Sizes in mm; heights from the wheel's underside.
- Takes the drive from a servo motor and turns the steel pinion at its own centre.
- The motor's brass pinion stands at 6.3 centres: 9 teeth, module 0.2, pressure angle 20°, tooth thickness 0.38, tip 2.37, root 1.49. It runs at up to 15,000 rpm; the wheel must turn six times slower.
- The centre pinion has 8 teeth, module 0.3, pressure angle 22.5°, tooth thickness 0.53, tip 3.15, root 1.8. It starts level with the wheel's underside and passes up through it.
- A fixed deck lies 0.15 below. The wheel and its pinion can float up by 0.15. Another gear turns above, from height 1.05, and must never be touched.
- Torque at stall is 15.5 mN m. Greased, in a closed case.
- Wanted: 100,000 a year.

Six times 9 teeth makes 54. This is the fastest mesh but a light one: 15.5 mN m / 5.07 mm base radius = 3 N. Acetal suits it, as it slides well on brass and is quiet.

The wheel is moulded round the steel pinion. Its plastic fills the gaps between the eight teeth, which then carry the torque without a press fit to crack the hub.

The face is 0.8 mm, which leaves 0.25 mm to the gear above, and still 0.1 mm when the wheel has floated up. The tip is 10.99 mm across and clears the motor pinion's root by 6.3 - 5.495 - 0.745 = 0.06 mm.

A gate stub on the flat underside would scrape the deck 0.15 mm below. So three wells, 1.2 mm across and 0.35 mm deep, take the gates and give a 0.5 mm stub room. Three gates, evenly spaced, fill the thin disc evenly and help it stay round.

The model, in CadQuery:

```python
"""First wheel. Moulded round the foot of the first pinion, whose teeth key it."""

from math import acos, atan2, cos, hypot, pi, radians, sin, sqrt, tan
import cadquery as cq

THRUST_H = 0.15
# module, count, angle, thickness, tip, root
FIRST_WHEEL = (0.2, 54, 20, 0.21, 10.99, 10.11)
FIRST_PINION = (0.3, 8, 22.5, 0.53, 3.15, 1.8)
FIRST_FACE = 0.8
GATE_STUB = 0.5  # the gates are sunk, so that a stub of this height passes the deck below
GATE_WELLS, GATE_WELL_R, GATE_WELL_D, FIRST_SINK = 3, 3.2, 1.2, GATE_STUB - THRUST_H


def polar(r, angle):
    return r * cos(angle), r * sin(angle)


def teeth(gear, tooth_at=None, gap_at=None):
    """An involute spur gear's outline, with fully rounded roots and a tooth or a gap at the given angle."""
    module, count, angle, thickness, tip_d, root_d = gear
    pressure, pitch, reference = radians(angle), 2 * pi / count, module * count
    base, tip, root = reference / 2 * cos(pressure), tip_d / 2, root_d / 2
    involute = lambda a: tan(a) - a
    roll = lambda r: sqrt(max(r ** 2 - base ** 2, 0))
    half = lambda r: thickness / reference + involute(pressure) - involute(atan2(roll(r), base))
    # the root's round touches both flanks, which are radial below the base circle
    gap, centre = pitch / 2 - half(base), tip
    for _ in range(60):
        centre = root + (centre * sin(gap) if centre * cos(gap) < base else base * (gap + involute(acos(base / centre))))
    radial = centre * cos(gap) < base - 0.01
    foot = centre * cos(gap) if radial else hypot(base, max(roll(centre) - (centre - root), 0))
    radii = [hypot(base, roll(foot) + (roll(tip) - roll(foot)) * f) for f in (0, 0.25, 0.45, 0.65, 0.85, 1)]
    first = radians(tooth_at) if gap_at is None else radians(gap_at) + pitch / 2

    outline = cq.Workplane("XY").moveTo(*polar(foot, first - half(foot)))
    for k in range(count):
        a = first + k * pitch
        if radial:
            outline = outline.lineTo(*polar(base, a - half(base)))
        outline = (
            outline.spline([polar(r, a - half(r)) for r in radii[1:]], includeCurrent=True)
            .threePointArc(polar(tip, a), polar(tip, a + half(tip)))
            .spline([polar(r, a + half(r)) for r in radii[-2::-1]], includeCurrent=True)
        )
        if radial:
            outline = outline.lineTo(*polar(foot, a + half(base)))
        outline = outline.threePointArc(polar(root, a + pitch / 2), polar(foot, a + pitch - half(foot)))
    return outline.close()


wells = (
    cq.Workplane("XY")
    .polarArray(GATE_WELL_R, 0, 360, GATE_WELLS)
    .circle(GATE_WELL_D / 2)
    .extrude(FIRST_SINK)
)

result = (
    teeth(FIRST_WHEEL, gap_at=180)
    .extrude(FIRST_FACE)
    .cut(teeth(FIRST_PINION, tooth_at=180).extrude(FIRST_FACE))
    .cut(wells)
)
```
